The rider's platform on a cleaning machine is a hollow polyethylene moulding. On each side an M8 bolt ties it to the steel frame, and a spacer goes round the bolt.

- The bolt screws into the frame's side face, the datum.
- The platform's outer face lies 70 mm from it. A 16.5 mm hole runs through the platform's side there. The side is about 40 mm thick, and the rest is air.
- Screws hold the platform down on the frame. The nearest is 126 mm in from the outer face and 169 mm behind the bolt.
- Outside, a washer with an 8.4 mm hole, 24 mm across and 2 mm thick, lies under the bolt's head. The bolt is 80 mm long, and the frame's plate 8 mm thick.
- The bolt is tightened to as much as 10 kN. None of this may squeeze the plastic, which also grows and shrinks with temperature.
- The rider's weight is carried elsewhere.
- The place is wet. 300 a year.

Polyethylene creeps, so a bolt clamped on the hollow moulding would crush it and work loose. The spacer must be the solid path from washer to frame.

That sets its length: 72 mm, 2 mm past the platform's outer face. The washer then seats on steel. A mere 0.2 mm would be too little to keep it off the plastic. Polyethylene grows by about 0.15 mm per metre and degree, so 20 degrees of warmth move the face out by 126 × 0.00015 × 20 = 0.4 mm, and a hollow moulding strays by a millimetre or so besides. That makes 1.4 mm, which the 2 mm cover. The bolt still has 80 − 2 − 72 = 6 mm in the frame, more than the 4 mm of a thin M8 nut.

The outside is 14 mm, which leaves 2.5 mm in the hole, or 1.25 mm each way. An outside of 15.8 mm would leave only 0.35 mm each way, and that is too little: the same warmth moves the hole along the machine by 169 × 0.00015 × 20 = 0.5 mm. The bore is 8.5 mm, an easy fit on the bolt. The ring between them has 97 mm², so 10 kN gives 103 MPa, and 132 MPa on the chamfered ends; mild steel bears that.

It is made on the lathe from 14 mm bright-drawn bar, whose outside needs no turning. The bore is long for its width, so it is drilled from both ends. Small chamfers of 0.3 mm help it into the hole, and zinc plating keeps off the rust.

The model, in build123d:

```python
"""Platform spacer."""

import math
from functools import cache
from build123d import *

def corner_arc(a, corner, b, radius):
    """Start, middle and end of the arc that rounds a corner."""
    back, ahead = (a - corner).normalized(), (b - corner).normalized()
    half = math.radians(back.get_angle(ahead)) / 2
    reach = radius / math.tan(half)
    return corner + back * reach, corner + (back + ahead).normalized() * (radius / math.sin(half) - radius), corner + ahead * reach


def rounded_path(points, radii, closed=False):
    points, edges = [Vector(p) for p in points], []
    arcs = [corner_arc(points[k - 1], p, points[(k + 1) % len(points)], r) if r else (p, None, p) for k, (p, r) in enumerate(zip(points, radii))]
    for arc, following in zip(arcs, arcs[1:] + arcs[:closed]):
        if arc[1] is not None:
            edges.append(Edge.make_three_point_arc(*arc))
        if (following[0] - arc[2]).length > 1e-6:
            edges.append(Edge.make_line(arc[2], following[0]))
    return Wire(edges)


def outline(points):
    """The face through points (x, y), or (x, y, radius) at a rounded corner."""
    face = Face(rounded_path([p[:2] for p in points], [p[2] if len(p) > 2 else 0 for p in points], True))
    return face if face.normal_at().Z > 0 else -face


def half_section(points):
    """The half section through (diameter, z) of a piece that is round about z."""
    return Plane.XZ * outline([(p[0] / 2, *p[1:]) for p in points])


def ring_section(bore, outside, z0, z1, edge=0):
    if not edge:
        return half_section([(bore, z0), (outside, z0), (outside, z1), (bore, z1)])
    rim = lambda d, e: [(d + 2 * e, z0), (d, z0 + edge), (d, z1 - edge), (d + 2 * e, z1)]
    return half_section(rim(outside, -edge) + rim(bore, edge)[::-1])


PLATFORM_X = 316
THICK_PLATE = 8
RAIL_X = 238
RAIL_FACE = RAIL_X + THICK_PLATE
PLATFORM_SPACER = PLATFORM_X - RAIL_FACE + 2  # past the platform's face, which moves with warmth and strays in moulding


@cache
def make_platform_spacer():
    with BuildPart() as spacer:
        revolve(ring_section(8.5, 14, 0, PLATFORM_SPACER, 0.3), Axis.Z)
    return spacer.part


result = make_platform_spacer()
```
